A robot that inspects outdoor equipment at night has a lamp on its camera head, and its light needs a clear, watertight window. Behind it is a 72 mm row of six 1 W LEDs with narrow 16 degree beams, so the window mustn't scatter.

The aluminium hood has a recess for it, 84.4 x 24.4 mm with 4 mm corners and 4.6 deep, round an opening of 79 x 19. It faces forward in sun, rain and water jets, and sees swings of about 60 degrees between frost and a hot day. We need 100 a year and have no money for a mould.

The beams are already shaped, so this can be a flat pane. I choose clear acrylic: it passes light well, stands sunlight better than plain polycarbonate, and laser cutting leaves a smooth edge with no tooling. Glass would do too, but costs more to cut with round corners.

It measures 84 x 24 mm with 4 mm corners, 0.2 mm smaller than the recess on each side. Over 60 degrees an 84 mm length of acrylic grows by 84 x 0.00007 x 60 = 0.35 mm, or 0.18 a side, so the gap just takes it even if the hood stayed cold.

The pane covers 2.5 mm of a ledge 2.7 mm wide all round and is bonded to it with silicone, which seals and also gives a little. At 3 mm thick it lies about 1.5 mm below the hood's face, where knocks reach the metal first.

The part in FreeCAD (millimetres):

```python
"""Lamp lens."""

import FreeCAD as App
import Part
from FreeCAD import Vector

LAMP_LENS = (84, 24, 3)


def centred(width, height, depth, radius):
    """Makes a plate centred on x and y, its top at z = 0, with rounded upright edges."""
    plate = Part.makeBox(width, height, depth, Vector(-width / 2, -height / 2, -depth))
    upright = [e for e in plate.Edges if abs(e.CenterOfMass.z + depth / 2) < 1e-6]
    return plate.makeFillet(radius, upright)


result = centred(*LAMP_LENS, 4)
Part.show(result)
```
